The truss of a satellite's telescope meets its rings at nodes, and this fitting makes each node. It holds two strut ends on one pin.

- Datum: the ring's flat face, at the middle of the node.
- Two M5 screws hold it, 20 mm either side of the middle, along the ring.
- The pin's axis is 22 mm above the face and square to the line of those screws.
- The pin is an M6 screw. It passes two eyes side by side, each 9.9 mm thick and reaching 11 mm past the pin.
- The struts leave to opposite sides, up to 35° from upright, and lean up to 13° along the pin. From 28 mm beyond the pin they are round, 16 mm thick.
- Each strut pulls or pushes with up to 1 kN.
- 192 a year.

Two eyes of 9.9 mm need a fork 20 mm wide, which leaves 0.2 mm to assemble. I mill the fitting from 7075: first its side profile, then the slot, which runs right through so that both struts can swing out to their sides.

The foot is 56 x 36 mm and 8 mm thick, with 5.5 mm holes for the M5 screws. Its top lies 14 mm below the pin, clear of the eyes' 11 mm. The lugs are rounded at 20 mm about the pin, so they end before the struts become round at 28 mm, and their flanks run straight down to the full foot.

Each lug is 8 mm thick. If both struts lean 13°, they push sideways with 2 x 1,000 x sin 13° = 450 N. One lug alone, 56 mm wide at its root, then bends to 450 x 14 / 597 = 11 MPa. One lug has a 6.1 mm hole and the other the M6 thread, so no nut is needed.

The part in CadQuery (millimetres):

```python
"""Clevis."""

import cadquery as cq
from math import asin, cos, degrees, dist, radians, sin

CLEAR = {2.5: 2.9, 3: 3.4, 4: 4.5, 5: 5.5, 6: 6.6}


def polar(r, angle):
    return (r * cos(radians(angle)), r * sin(radians(angle)))


PIN_H = 22
CLEVIS_W, CLEVIS_FOOT, CLEVIS_GAP, CLEVIS_LUG, CLEVIS_R = 56, 8, 20, 8, 20
CLEVIS_SCREWS = [(0, 20), (0, -20)]


def make_clevis():
    """Stands on z = 0 with its pin along x, the screw's head outward."""
    half = CLEVIS_GAP / 2 + CLEVIS_LUG
    reach = dist((CLEVIS_W / 2, CLEVIS_FOOT), (0, PIN_H))
    angle = 90 - degrees(asin(CLEVIS_R / reach) + asin((PIN_H - CLEVIS_FOOT) / reach))
    y, z = polar(CLEVIS_R, angle)
    body = (
        cq.Workplane("YZ")
        .moveTo(-CLEVIS_W / 2, 0)
        .lineTo(CLEVIS_W / 2, 0)
        .lineTo(CLEVIS_W / 2, CLEVIS_FOOT)
        .lineTo(y, PIN_H + z)
        .threePointArc((0, PIN_H + CLEVIS_R), (-y, PIN_H + z))
        .lineTo(-CLEVIS_W / 2, CLEVIS_FOOT)
        .close()
        .extrude(half, both=True)
    )
    gap = (
        cq.Workplane("XY", origin=(0, 0, CLEVIS_FOOT))
        .rect(CLEVIS_GAP, CLEVIS_W)
        .extrude(PIN_H + CLEVIS_R - CLEVIS_FOOT)
    )
    head_hole = cq.Workplane("YZ", origin=(CLEVIS_GAP / 2, 0, PIN_H)).circle(6.1 / 2).extrude(CLEVIS_LUG)
    end_hole = cq.Workplane("YZ", origin=(-half, 0, PIN_H)).circle(6 / 2).extrude(CLEVIS_LUG)
    screws = cq.Workplane("XY").pushPoints(CLEVIS_SCREWS).circle(CLEAR[5] / 2).extrude(CLEVIS_FOOT)
    return body.cut(gap).cut(head_hole).cut(end_hole).cut(screws)


result = make_clevis()
```
